A toy robot's white face plate has a recess for a dark insert that shows a smiling mouth. Please design the insert.

Measured from the plate's centre, the recess is a rectangle of 48.6 × 30.1 mm with R7.8 corners. Only the part below y 11.3 is free, and two round eye rims cut into it: radius 12.85 mm, at x ±12.6, y 11.3. The three points that they leave at the top of the recess are rounded to R0.7. The recess is 1.7 mm deep to the bezel's top. Its floor is 1.2 mm thick and has two through holes of 2.4 mm at x ±12, y -9.

The head may be laid on its face, so nothing should stand above the bezel. The insert carries no load but must not be picked out by a child. The plate is ABS. 100,000 a year, fitted by hand.

The insert is ABS like the plate, so that one cement bonds both. It is injection moulded as a flat plate that follows the recess with 0.1 mm of play all round.

The depth is shared out from the bezel down. The plate is 1 mm thick and the mouth stands 0.5 mm out of it, which makes 1.5 mm in a recess of 1.7 mm. The bezel and the eye rims therefore take the scuffs. The mouth is a curved bar 3.4 mm wide, higher at one end, with sides sloped at 30 degrees so that it leaves the mould cleanly.

Two pegs on the back drop into the plate's holes and set the insert while the cement dries. They are 2.1 mm at the tip, slightly wider at the root, and 1.2 mm long, so they end flush behind the floor. The mould is gated in the end of one peg, where the scar is out of sight and the front stays clean.

The model, in CadQuery:

```python
"""Face screen."""

import math
import cadquery as cq

WALL = 1.2
PLAY = 0.1
FACE = (57, 38.5, 12)  # width, height, corner
BEZEL_W = 4.2
SCREEN_T = 1
SCREEN_PEGS = [(-12, -9), (12, -9)]  # they set the insert in the plate, and one takes the gate
FACE_PEG_D = 2.2
EYES = [(-12.6, 11.3), (12.6, 11.3)]
EYE_D = 25.6
SMILE = [(-4.6, -6.9), (0.5, -8), (5.6, -4.8)]
SMILE_W = 3.4
SMILE_H = 0.5


def post(places, d, tip, root, lean):
    """Round bosses along z: d across at the tip, wider by their draft at the root."""
    length = root - tip
    cone = cq.Solid.makeCone(d / 2, d / 2 + lean * length, length)
    return (
        cq.Workplane("XY", origin=(0, 0, tip))
        .pushPoints(places)
        .eachpoint(lambda loc: cone.moved(loc), useLocalCoordinates=True)
    )


def screen_plate(smaller=0):
    width = FACE[0] - 2 * (BEZEL_W + smaller)
    bottom = -(FACE[1] / 2 - BEZEL_W - smaller)
    plate = (
        cq.Workplane("XY")
        .box(width, EYES[0][1] - bottom, SCREEN_T, centered=(True, False, False))
        .translate((0, bottom, 0))
        .edges("|Z and <Y")
        .fillet(FACE[2] - BEZEL_W - smaller)
    )
    for x, y in EYES:
        eye = (
            cq.Workplane("XY", origin=(x, y, -1))
            .circle(EYE_D / 2 + smaller + 0.05)
            .extrude(SCREEN_T + 2)
        )
        plate = plate.cut(eye)
    return plate.edges("|Z").filter(lambda e: e.Center().y > 0).fillet(0.7 - smaller)


smile = (
    cq.Workplane("XY", origin=(0, 0, SCREEN_T))
    .moveTo(*SMILE[0])
    .threePointArc(SMILE[1], SMILE[2])
    .offset2D(SMILE_W / 2)
    .extrude(SMILE_H, taper=30)
)

result = (
    screen_plate(PLAY)
    .union(smile)
    .union(post(SCREEN_PEGS, FACE_PEG_D - 0.1, -WALL, 0, lean=0.05))
)
```
